- Closes the middle of an encoder's circuit board against brake dust. Heights are from the board's top.
- Board: 72 mm across, with a 12 mm hole in the middle. Chips need 2.5 mm of free height.
- Under the cap's rim goes a foam ring, 1.5 mm thick and 3 wide, to be squeezed by a third.
- Three M2.5 screws on a 60 mm circle, at 0, 120 and 240 degrees, also hold the board and must not bear on the foam.
- An M4 socket screw on the axis, head 7 mm, is fitted and tightened with the cap in place. A rubber plug closes the opening afterwards.
- Cable sockets begin at 29 mm radius, at 63 and 270 degrees.
- The motor's cover is 7.7 mm above the board.
- Up to 115 °C; 3,000 a year.

Glass-filled PBT stands the heat, does not conduct over live chips, and moulds to shape with no later work.

The cap is a shallow dish, 51 mm across with 1.5 mm walls, which stays inside the sockets. Its ceiling is 3 mm over the board and its top 4.5 mm, well under the cover.

Three ears reach out to the screws. Each has a foot, 5.2 mm across and 1 mm high, that stands on the board. The feet carry the screws' force, and they hold the rim 1 mm up, which squeezes the 1.5 mm foam by exactly a third however hard the screws are turned.

A 10 mm hole in the middle passes the M4 head and its key, and takes a blind grommet in the 1.5 mm wall.

CAD program (CadQuery, mm):

```python
"""Encoder cap. Drawn from the board's top."""

import math
import cadquery as cq

CLEAR = {2: 2.2, 2.5: 2.9, 3: 3.4, 4: 4.5, 5: 5.5, 6: 6.6}  # ISO 273 clearance holes
BOARD_PCD = 60
BOARD_M = 2.5
CAP_D, CAP_T, CAP_ROOM, CAP_EAR, CAP_FOOT, CAP_HOLE = 51, 1.5, 3, 7.5, 5.2, 10  # a blind grommet closes the hole over the bolt
CAP_GAP = 1


def polar(r, degrees):
    return r * math.cos(math.radians(degrees)), r * math.sin(math.radians(degrees))


def circle(diameter, count, start):
    return [polar(diameter / 2, start + 360 * k / count) for k in range(count)]


BOARD_SCREWS = circle(BOARD_PCD, 3, 0)

outer, inner, top = CAP_D / 2, CAP_D / 2 - CAP_T, CAP_ROOM + CAP_T
room = (
    cq.Workplane("XZ")
    .polyline([(0, CAP_GAP), (inner, CAP_GAP), (inner - 0.1, CAP_ROOM), (0, CAP_ROOM)])
    .close()
    .revolve(360, (0, 0, 0), (0, 1, 0))
    .faces(">Z")
    .edges()
    .fillet(0.4)
)
ears = (
    cq.Workplane("XY", origin=(0, 0, CAP_GAP))
    .polarArray(BOARD_PCD / 2 - CAP_EAR / 2, 0, 360, len(BOARD_SCREWS))
    .slot2D(2 * CAP_EAR, CAP_EAR)
    .extrude(CAP_ROOM - CAP_GAP)
)
feet = cq.Workplane("XY").pushPoints(BOARD_SCREWS).circle(CAP_FOOT / 2).extrude(CAP_GAP)
screws = cq.Workplane("XY").pushPoints(BOARD_SCREWS).circle(CLEAR[BOARD_M] / 2).extrude(CAP_ROOM)

cap = (
    cq.Workplane("XZ")
    .polyline([(0, CAP_GAP), (outer, CAP_GAP), (outer - 0.1, top), (0, top)])
    .close()
    .revolve(360, (0, 0, 0), (0, 1, 0))
    .faces(">Z")
    .edges()
    .fillet(1.2)
    .union(ears)
    .cut(room)
    .union(feet)
    .cut(screws)
    .cut(cq.Workplane("XY").circle(CAP_HOLE / 2).extrude(top + 1))
)

result = cap
```
